- What it does: right half of the housing that holds a tilting rotor unit ahead of a drone's wing. The left half is bonded to it on the centre plane. The same pair fits both wings.
- Datum: tilt axis, centre plane; x aft.
- Tilt base: 48 wide, 22 high, slid in from the front; its crossbar ends at x 51. It takes M3 screws from each side at x 0 and x 16. These are 12 long, and the rear one must reach to 15.5 from the centre plane, as the tilt stop.
- Pod: 41 wide, tilts from level to 100° up; its tail sweeps a 46 mm radius below and behind.
- Motor controller at x 56 to 101, above the base, cooled by the rotor's air.
- Wing: leading edge at x 134, level with the tilt axis; chord 232, set at 3°. A rib's collar fills the housing from x 106 to 132.
- Thrust: 60 N at the axis, shared by both halves.
- Rain must drain.
- Quantity: 600 a year.

Thrust enters at the fork and leaves at the rib's collar, over 100 mm further back, so the shell between must be stiff. Glass-filled PA6 with a 1.4 mm wall gives that. At 600 a year, used on both wings, the mould is well used.

The front is one lobe of a fork, 21 mm from the centre plane, which leaves the pod 0.5 mm. Rails and a shoulder inside guide the tilt base home with about 0.2 mm above and below. The screw seats lie 27.5 mm out, so a 12 mm screw reaches exactly to 15.5 mm.

Below and behind the pod the shell is cut to a 48 mm radius. That clears the swinging tail and lets water out. Three slots underneath, below the controller's rear half, let the cooling air leave.

The rear tapers to a point on the wing. A fillet of up to 7 mm along the upper skin doubles as the bonding flange. The crown and keel lean 1.5° so that the half leaves its mould. The edges of the fork and of the wing's seat would drag if they ran square to the centre plane, over up to 21 mm. So they have about 0.7° of draft, like the ribs, easing to 0.5° at the seat's tail. This moves the fork's edges by less than 0.3 mm, away from the pod. The seat widens towards the centre plane and also clears the wing's taper on either hand, so its glue line is 0.1 to 0.5 mm thick and needs a glue that fills gaps.

The part in build123d (millimetres):

```python
"""Nacelle right."""

import math
from bisect import bisect
from functools import cache
from itertools import accumulate
from build123d import *

CUT = Mode.SUBTRACT
BOND = 0.1  # glue line
DRAFT = math.tan(math.radians(0.7))
SEAM_DRAFT = math.tan(math.radians(1.5))
NACELLE_ROWS = [(-32, -20, 22, 29, 2.3, 1), (-10, -21, 25, 32, 2.3, 1), (20, -21, 32, 33, 2.3, 1), (50, -20, 35, 33, 2.4, 2), (100, -17, 34, 30, 2.4, 3),
                (145, -8, 31, 26, 2.4, 5), (200, 2, 26, 19, 2.2, 9), (250, 2, 17, 11, 2, 7), (285, 1, 6, 4, 2, 3)]
NACELLE_WALL = 1.4
ROOT, PANEL_JOINT, TIP = 72, 720, 1400
INNER_ROWS = [(ROOT, 377, 641), (PANEL_JOINT, 377, 603)]
OUTER_ROWS = [INNER_ROWS[-1], (950, 378, 576), (1150, 382, 545), (1280, 399, 520), (1350, 425, 507), (1385, 454, 501), (TIP, 481, 497)]
WING_UPPER = 0.078
WING_LOWER = 0.036
TRAILING_LAND = 0.5  # of each skin
SPAR_X, WING_Z, DIHEDRAL, INCIDENCE = 450, 37, 1, 3
FRONT_PIVOT = (243, 612, 51)
FORK_GAP = 21
LOBE_TIP = 28
LOBE_HALF = 17
NACELLE_BLEND, BLEND_X = 7, (142, 155, 175, 200, 225, 250, 268)  # into the wing's upper skin
NACELLE_OUTLETS = (84, 91, 98)
BASE_HALF = 24
BASE_HIGH = 11
BASE_BAR = (46, 51)
STOP_RADIUS = 16
FORK_SEAT = 27.5
FRONT_SWING = (48, 42)


def bar(x0, x1, y0, y1, z0, z1):
    low = (min(x0, x1), min(y0, y1), min(z0, z1))
    return Solid.make_box(abs(x1 - x0), abs(y1 - y0), abs(z1 - z0), Plane(low))


def rod(d, a, b, d_end=None):
    """A cylinder or cone from point a to point b."""
    run = Vector(b) - Vector(a)
    plane = Plane(a, z_dir=run)
    return Solid.make_cone(d / 2, d_end / 2, run.length, plane) if d_end else Solid.make_cylinder(d / 2, run.length, plane)


def corners(u0, u1, v0, v1):
    return [(u0, v0), (u1, v0), (u1, v1), (u0, v1)]


def drafted(axis, u0, u1, v0, v1, a, b, slope=DRAFT):
    """A rib: that rectangle at a, growing by its draft on the way to b."""
    k, g = "xyz".index(axis), slope * abs(b - a)
    tip, foot = ([(*p[:k], at, *p[k:]) for p in corners(u0 - grow, u1 + grow, v0 - grow, v1 + grow)] for at, grow in ((a, 0), (b, g)))
    flanks = [(tip[i - 1], tip[i], foot[i], foot[i - 1]) for i in range(4)]
    return Solid(Shell([Face(Wire.make_polygon(points)) for points in (tip, foot, *flanks)]))


def row_at(rows, s):
    """The row at station s, on curves that pass through the given rows and never overshoot them."""
    rates = [[(v - u) / (b[0] - a[0]) for u, v in zip(a, b)] for a, b in zip(rows, rows[1:])]
    slopes = [rates[0], *([2 * p * q / (p + q) if p * q > 0 else 0 for p, q in zip(a, b)] for a, b in zip(rates, rates[1:])), rates[-1]]
    k = min(max(bisect([r[0] for r in rows], s) - 1, 0), len(rows) - 2)
    h = rows[k + 1][0] - rows[k][0]
    t = (s - rows[k][0]) / h
    return [(1 + 2 * t) * (1 - t) ** 2 * a + t * (1 - t) ** 2 * h * p + t * t * (3 - 2 * t) * b + t * t * (t - 1) * h * q
            for a, b, p, q in zip(rows[k], rows[k + 1], slopes[k], slopes[k + 1])]


def stations(rows, a, b, step):
    """Stations from a to b: the rows' own, and more where those lie over a step apart."""
    given = [a, *(r[0] for r in rows if a + 2 < r[0] < b - 2), b]
    return [p + (q - p) * i / n for p, q in zip(given, given[1:]) for n in [math.ceil((q - p) / step)] for i in range(n)] + [b]


def inset_row(rows, x, wall):
    row, before, after = (row_at(rows, x + d) for d in (0, -0.5, 0.5))
    for i, sign in ((1, 1), (2, -1), (3, -1)):
        row[i] += sign * wall * math.hypot(1, after[i] - before[i])
    return row


def oval(x, z0, z1, half, n, mid, lean, side=1):
    """One side of a section, from the keel to the crown. It leans away from the centre plane, for draft."""
    fine = []
    for k in range(-200, 201):
        t = k * math.pi / 400
        y, rise = half * abs(math.cos(t)) ** (2 / n) * (abs(k) < 200), abs(math.sin(t)) ** (2 / n)
        high = z1 - mid - lean * y if k > 0 else z0 - mid + lean * y
        fine.append(Vector(x, side * y, mid + high * rise))
    run = [0, *accumulate((b - a).length for a, b in zip(fine, fine[1:]))]
    spots = [(bisect(run, s := run[-1] * k / 14) - 1, s) for k in range(1, 14)]
    points = [fine[0], *(fine[i] + (fine[i + 1] - fine[i]) * ((s - run[i]) / (run[i + 1] - run[i])) for i, s in spots), fine[-1]]
    ways = [Vector(0, side * sign, lean) * (run[-1] / 14) for sign in (1, -1)]
    return Edge.make_spline(points, ways, parameters=list(range(15)), scale=False)


def hull(rows, wall=0.0, a=None, b=None, half=False, lean=0.0, step=35):
    """A smooth body through rows from x = a to b, less a wall. half: its right side only, which as a room reaches 1 past the centre plane."""
    wires = []
    for x in stations(rows, rows[0][0] if a is None else a, rows[-1][0] if b is None else b, step):
        row = inset_row(rows, x, wall)
        keel, crown, past = Vector(x, 0, row[1]), Vector(x, 0, row[2]), Vector(0, -1, 0)
        if half:
            rest = Wire.make_polygon([crown, crown + past, keel + past, keel] if wall else [crown, keel], close=False).edges()
        else:
            rest = [oval(*row, lean, -1)]
        wires.append(Wire([oval(*row, lean), *rest]))
    return Solid.make_loft(wires)


def nacelle(wall=0.0, a=None, b=None, half=False):
    return hull(NACELLE_ROWS, wall, a, b, half, SEAM_DRAFT, 20)


def hull_side(rows, x, z):
    _, z0, z1, half, n, mid = row_at(rows, x)
    return half * (1 - ((z - mid) / ((z1 if z > mid else z0) - mid)) ** n) ** (1 / n)


def foil_height(x, le, te, high, wall=0.0):
    """Height of one face of a four-digit aerofoil over its chord line; with a wall, of the room under it."""
    if wall:
        turns = [k * math.pi / 60 for k in range(-30, 31)]
        return min(foil_height(x + wall * math.sin(t), le, te, high) - wall * math.cos(t) for t in turns)
    u = max(x - le, 0) / (te - le)
    return 10 * high * (0.2969 * u ** 0.5 - 0.126 * u - 0.3516 * u ** 2 + 0.2843 * u ** 3 - 0.1036 * u ** 4) + TRAILING_LAND * u


def foil_points(le, te, high, wall, start, end):
    return [(x := start + (end - start) * (k / 14) ** 2, foil_height(x, le, te, high, wall)) for k in range(15)]


def outline(curves, place, extra=()):
    """A closed section: splines through each list of points, joined by straight lines by way of the extra points."""
    lists = [[Vector(place(*p)) for p in points] for points in curves]
    edges = [Edge.make_spline(points, parameters=list(range(len(points)))) for points in lists]
    ends = [lists[-1][-1], *(Vector(place(*p)) for p in extra), lists[0][0]]
    pairs = [(a[-1], b[0]) for a, b in zip(lists, lists[1:])] + list(zip(ends, ends[1:]))
    return Wire(edges + [Edge.make_line(a, b) for a, b in pairs if (a - b).length > 1e-6])


def whole_foil(le, te, upper, lower, wall, place, end=1.0):
    """Both faces of a section, less a wall (or grown, if that is negative), as far as a share of the chord."""
    if wall < 0:
        le, te, upper, lower, wall = le + wall, te - wall / 2, upper - wall, lower - wall, 0
    span = (le + wall + 1.5 * bool(wall), le + (te - le) * end)
    return outline([foil_points(le, te, upper, wall, *span), [(x, -h) for x, h in foil_points(le, te, lower, wall, *span)][::-1]], place)


def wing_row(y):
    return row_at(INNER_ROWS if y <= PANEL_JOINT else OUTER_ROWS, y)[1:]


def wing_section(y, wall=0.0, end=1.0, like=None):
    le, te = wing_row(like or y)
    return whole_foil(le, te, WING_UPPER * (te - le), WING_LOWER * (te - le), wall, lambda x, h: (x, y, h), end)


def wing_top(x, y):
    le, te = wing_row(y)
    return foil_height(x, le, te, WING_UPPER * (te - le))


def dihedral_frame(side):
    return Pos(0, 0, WING_Z) * Rot(side * DIHEDRAL, 0, 0)


def wing_frame(side):
    """The chord plane of the right (1) or left wing."""
    return dihedral_frame(side) * Pos(SPAR_X, 0, 0) * Rot(0, INCIDENCE, 0) * Pos(-SPAR_X, 0, 0)


def nacelle_frame(side):
    x, y, z = FRONT_PIVOT
    return dihedral_frame(side) * Pos(x, side * y, z - WING_Z - y * math.sin(math.radians(DIHEDRAL)))


def fork_profile(wall=0.0):
    """The side view of a fork, less a wall: round lobes, and a step up to the roof behind the pod. It narrows outwards, for draft."""
    centre, sections = LOBE_HALF - LOBE_TIP, []
    for y in (-5, 40):
        inset = wall + DRAFT * (y - FORK_GAP)  # full size at the gap
        half = LOBE_HALF - inset
        points = [(centre, -half), (10, -half), (28 + inset, inset - 22), (28 + inset, -80), (300, -80), (300, 45), (44 + inset, 45), (31 + inset, half), (centre, half)]
        arc = Edge.make_three_point_arc((centre, y, half), (centre - half, y, 0), (centre, y, -half))
        sections.append(Wire([arc, *Wire.make_polygon([(x, y, z) for x, z in points], close=False).edges()]))
    return Solid.make_loft(sections, True)


def spot(place, *point):
    """Where a point of a placed frame lies."""
    return (place * Pos(*point)).position


def shell(outside, room, openings, drilled=(), tongues=()):
    with BuildPart() as part:
        add(outside)
        add(room, mode=CUT)
        if tongues:
            add(tongues)
        for opening in [*openings, *drilled]:
            add(opening, mode=CUT)
    return part.part


def spanwise(d, x, z, y0, y1, d_end=None):
    return rod(d, (x, y0, z), (x, y1, z), d_end)


def fork_ribs(side):
    """Inside a lobe: rails and a shoulder for the tilt base, and the screws' bosses."""
    inner, end = side * FORK_GAP, BASE_BAR[1] + BOND
    rails = [drafted("y", -8, end + 1, z, z + 1.1, inner, side * 36) for z in (BASE_HIGH + 0.25, -BASE_HIGH - 1.35)]
    bosses = [spanwise(8.6, x, 0, side * (BASE_HALF + BOND), side * 36, 9) for x in (0, STOP_RADIUS)]
    return [*rails, *bosses, drafted("y", end + 0.1, end + 1.2, -40, 40, inner, side * 36)]


def fork_openings(side, swing):
    """The gap for the pod, the channel in which the tilt base slides home, and the screws' holes. Gap and channel widen towards the centre plane, for draft."""
    (radius, roof), start = swing, -side
    wide = radius + DRAFT * (FORK_GAP + 1)
    return [drafted("y", -50, roof, -15, 60, side * FORK_GAP, start), spanwise(2 * wide, 0, 0, start, side * FORK_GAP, 2 * radius) & bar(-30, 60, -30, 30, -30, 0),
            drafted("y", -50, BASE_BAR[1] + BOND, -BASE_HIGH - 0.15, BASE_HIGH + 0.15, side * (BASE_HALF + BOND), start),
            *[spanwise(3.2, x, 0, start, side * FORK_SEAT) for x in (0, STOP_RADIUS)]]


def fork_seats(side):
    return [spanwise(6.2, x, 0, side * FORK_SEAT, side * 36, 6.5) for x in (0, STOP_RADIUS)]


NACELLE_WING = nacelle_frame(1).inverse() * wing_frame(1)  # the chord plane, about the front pivot


def nacelle_blend():
    """A fillet from the nacelle's side to the wing's upper skin, which is also its bonding flange."""
    sections = []
    for x in BLEND_X:
        chordwise = x + FRONT_PIVOT[0]
        foot = spot(NACELLE_WING, chordwise, FRONT_PIVOT[1], wing_top(chordwise, FRONT_PIVOT[1])).Z
        size = min(NACELLE_BLEND, 0.45 * (row_at(NACELLE_ROWS, x)[2] - foot))
        corner, head = (Vector(x, hull_side(NACELLE_ROWS, x, z) - 0.5, z) for z in (foot + 0.8, foot + 0.8 + size))
        toe, sunk = corner + (0, size, 0), Vector(0, 0, -3)
        arc = Edge.make_three_point_arc(head, (head + toe) / 4 + corner / 2, toe)
        sections.append(Wire([arc, *Wire.make_polygon([toe, toe + sunk, head + (0, 0, -size) + sunk, head], close=False).edges()]))
    return Solid.make_loft(sections)


@cache
def nacelle_form():
    """Half a nacelle. The halves close round the nacelle's rib and lie on the wing; the same pair serves both wings."""
    y = FRONT_PIVOT[1]
    # The seat widens towards the centre plane, for draft, which also clears the wing's taper on either hand
    seat = Solid.make_loft([wing_section(y + d, -BOND - DRAFT * (40 - d), like=y) for d in (-5, 40)], True) + drafted("y", wing_row(y)[0] + 7, 600, -40, 1, y + 40, y - 5)
    body = lambda wall, end: nacelle(wall, None, end, True) & fork_profile(wall)
    outlets = [drafted("y", x, x + 4, -30, -10, 14, -1) for x in NACELLE_OUTLETS]  # the rotor's wash goes in at the fork, over the controller, and out here
    outside = (body(0, None) + nacelle_blend()).cut(*fork_seats(1))
    return outside, body(NACELLE_WALL, 265).cut(*fork_ribs(1)), [*fork_openings(1, FRONT_SWING), *outlets, NACELLE_WING * seat]


result = shell(*nacelle_form())
```
